Hold a 2 kg scanner under a robot's tool post, in any position and through hard stops, taken as 60 N at the scanner's middle. The datum is the middle of its waist, on the post's axis, with z up toward the post and y to the rear; the scanner's own middle, halfway between its cameras, is at x = 37, z = −5. The post ends in a 32 mm shoulder at z = 47 and a 19.94 mm spigot 16 mm long, which has a rear flat 9 mm high, 1.5 mm deep and centred at z = 39. The scanner's waist is 46 mm square, wrapped in 2.5 mm of rubber over 40 mm of its length; from x = −40 to 37 nothing stands more than 2 mm proud of it. A 2 mm pressure shoe lies under the rubber, pushed up by an M6 thumb screw. An 8 mm front plate, on two M5 screws at x = ±24, z = 32, keeps the scanner in. 100 a year.

The scanner has heads wider than its waist at both ends, so it can't be threaded through a closed ring. The body is a C, open to the front, and the plate closes it. I mill it from 6061: a profile and a straight channel are quick to cut, and the metal takes threads.

The channel's roof is at z = 25.2, which presses the rubber in by 0.3 mm. Its floor, at −29.0, leaves 1.2 mm of play with the thumb screw let out. The lower jaw is 7 mm thick, all of it thread for that screw, and the back wall is 8 mm.

Above the channel, 21.8 mm of metal holds a 20 mm bore, 17 mm deep. An M6 set screw from the rear bears on the spigot's flat, so the scanner can neither drop nor turn. The scanner's middle is 44 mm below that screw and 37 mm beside the post's axis, so 57 mm from the screw in a straight line. There 60 N bends the spigot with up to 3.4 N·m and turns the body on it with up to 2.2 N·m. Tightened to 3 N·m, the screw presses with about 3 / (0.2 × 0.006) = 2500 N. At a friction of 0.15, its tip, 8.5 mm from the axis, and the bore's wall, 10 mm from it, hold 2500 × 0.15 × 0.0185 = 6.9 N·m against turning. The 68 mm width fits between the bulges, and the lower corners taper off.

The part in FreeCAD (millimetres):

```python
"""Clamp body."""

import FreeCAD as App
import Part
from FreeCAD import Vector

PITCH = {2: 0.4, 3: 0.5, 4: 0.7, 5: 0.8, 6: 1, 8: 1.25, 12: 1.5, 20: 1.5, 32: 1.5}
PLATE_T = 2
POST_SPIGOT = 20
POST_SPIGOT_L = 16
POST_FLAT = (8, 9, 1.5)
WAIST = 46
CLAMP_X, CLAMP_TOP, CLAMP_BOTTOM, CLAMP_NOTCH, CLAMP_TAPER = 34, 47, -36, 7.5, (20, -6)
CLAMP_WALL, CLAMP_SCREWS = 8, [(-24, 32), (24, 32)]
CLAMP_SQUEEZE, CLAMP_PLAY, CLAMP_TRAVEL, CLAMP_MOUTH = 0.3, 0.1, 1.8, 1  # the screw presses the sleeve so far in at each jaw; let out, it leaves the scanner free
SLEEVE_T = 2.5
X, Y, Z = Vector(1, 0, 0), Vector(0, 1, 0), Vector(0, 0, 1)


def drill(shape, places, direction, d, depth):
    """Holes that go in along the direction from each place."""
    return shape.cut([Part.makeCylinder(d / 2, depth, place, direction) for place in places])


def tap(shape, places, direction, d, depth):
    """Blind tapped holes, drilled three pitches deeper than the thread."""
    shape = drill(shape, places, direction, d, depth)
    return drill(shape, places, direction, d - PITCH[d], depth + 3 * PITCH[d])


def block(x, y, z):
    """A box between two values on each axis."""
    return Part.makeBox(x[1] - x[0], y[1] - y[0], z[1] - z[0], Vector(x[0], y[0], z[0]))


CLAMP_HALF, CLAMP_GRIP = WAIST / 2 + SLEEVE_T + CLAMP_PLAY, WAIST / 2 + SLEEVE_T - CLAMP_SQUEEZE
CLAMP_SET, CLAMP_SHOE = CLAMP_TOP - POST_FLAT[0], -CLAMP_GRIP - PLATE_T
CLAMP_JAW = CLAMP_SHOE - CLAMP_TRAVEL


def clamp_outline(y, depth):
    """The clamp's outline with its notched top corners, extruded along Y."""
    half = [(CLAMP_TAPER[0], CLAMP_BOTTOM), (CLAMP_X, CLAMP_TAPER[1]), (CLAMP_X, CLAMP_TOP)]
    points = [Vector(x, y, z) for x, z in half + [(-x, z) for x, z in half[::-1]]]
    outline = Part.Face(Part.makePolygon(points + points[:1])).extrude(Y * depth)
    notches = [Part.makeCylinder(CLAMP_NOTCH, depth, Vector(x, y, CLAMP_TOP), Y) for x in (-CLAMP_X, CLAMP_X)]
    return outline.cut(notches)


body = clamp_outline(-CLAMP_HALF, 2 * CLAMP_HALF + CLAMP_WALL)
body = body.cut(block((-2 * CLAMP_X, 2 * CLAMP_X), (-CLAMP_HALF, CLAMP_HALF), (CLAMP_JAW, CLAMP_GRIP)))
mouth = [
    e for e in body.Edges
    if abs(e.CenterOfMass.y + CLAMP_HALF) < 1e-3
    and min(abs(e.CenterOfMass.z - CLAMP_JAW), abs(e.CenterOfMass.z - CLAMP_GRIP)) < 1e-3
]
body = body.makeChamfer(CLAMP_MOUTH, mouth)
body = drill(body, [Vector(0, 0, CLAMP_TOP)], -Z, POST_SPIGOT, POST_SPIGOT_L + 1)
body = tap(body, [Vector(x, -CLAMP_HALF, z) for x, z in CLAMP_SCREWS], Y, 5, 10)
body = drill(body, [Vector(0, CLAMP_HALF + CLAMP_WALL, CLAMP_SET)], -Y, 6, CLAMP_HALF + CLAMP_WALL)
body = drill(body, [Vector(0, 0, CLAMP_BOTTOM)], Z, 6, -CLAMP_BOTTOM)

result = body
Part.show(result)
```
